A sprung landing foot consists of two equal plates, bolted together 7 mm apart, that hinge at the toe and touch the ground at the heel. Design the plate; 3,000 are needed a year. From the toe's hinge screw as datum, the shock's lower screw is 67.5 mm inward and 35.5 down, and the ground is 50 mm down. All screws are M3. The shock stands almost upright; its spring seat, 18.4 mm across, begins 9 mm above the lower screw and is wider than the gap between the plates. In a hard landing 90 N may come on one plate alone. The foot swings 7° and lands on grass, gravel and tarmac in dry weather.

I put the heel almost directly under the shock, 67 mm inward and 45.5 down from the toe. The 90 N then runs nearly straight into the shock: 90 x 67 / 70 = 86 N goes there and the hinge takes little. The plate hardly bends, so 3 mm phenolic laminate is enough, routed without tooling. At the shock's screw the pressure is about 86 / (3 x 3) = 10 MPa.

The heel is a 4.5 mm radius round its own spacer screw, which leaves 2.9 mm of laminate under the hole. A fourth hole, 40 mm inward and 27 down, takes a second spacer and ties the pair together.

The upper edge dips in a hollow of 3.5 mm radius beside the shock. Without it the plate would run into the spring seat, which overhangs the gap on both sides.

The part in CadQuery (millimetres):

```python
"""Foot plate. x runs outward and y up; the origin is on the ground, 355 mm inward of the toe's hinge screw and 50 below it."""

from math import acos, atan2, cos, degrees, hypot, radians, sin
import cadquery as cq

THICK = 3
M3_CLEAR = 3.2
SHOCK_FOOT = (287.5, 14.5)
TOE, HEEL, INSTEP = (355, 50), (288, 4.5), (315, 23)
PIVOT_R = 4.5
FOOT_RELIEF, FOOT_CROWN = (296, 23, -3.5), (304, 27, 3)


def polar(x, y, r, angle):
    return x + r * cos(radians(angle)), y + r * sin(radians(angle))


def belt(*circles):
    """The outline of a belt laid anticlockwise round circles (x, y, radius); a negative radius is a hollow."""
    normals = []
    for (x0, y0, r0), (x1, y1, r1) in zip(circles, circles[1:] + circles[:1]):
        normals.append(degrees(atan2(y1 - y0, x1 - x0) - acos((r0 - r1) / hypot(x1 - x0, y1 - y0))))
    outline = cq.Workplane("XY").moveTo(*polar(*circles[0], normals[-1]))
    for k, circle in enumerate(circles):
        before, after, following = normals[k - 1], normals[k], circles[(k + 1) % len(circles)]
        sweep = (after - before) % 360 - (360 if circle[2] < 0 else 0)
        outline = outline.threePointArc(polar(*circle, before + sweep / 2), polar(*circle, after))
        outline = outline.lineTo(*polar(*following, after))
    return outline.close()


outline = belt((*HEEL, PIVOT_R), (*TOE, PIVOT_R), FOOT_CROWN, FOOT_RELIEF, (*SHOCK_FOOT, PIVOT_R))
result = (
    outline.extrude(THICK)
    .faces(">Z")
    .workplane(origin=(0, 0, 0))
    .pushPoints([HEEL, INSTEP, TOE, SHOCK_FOOT])
    .hole(M3_CLEAR)
)
```
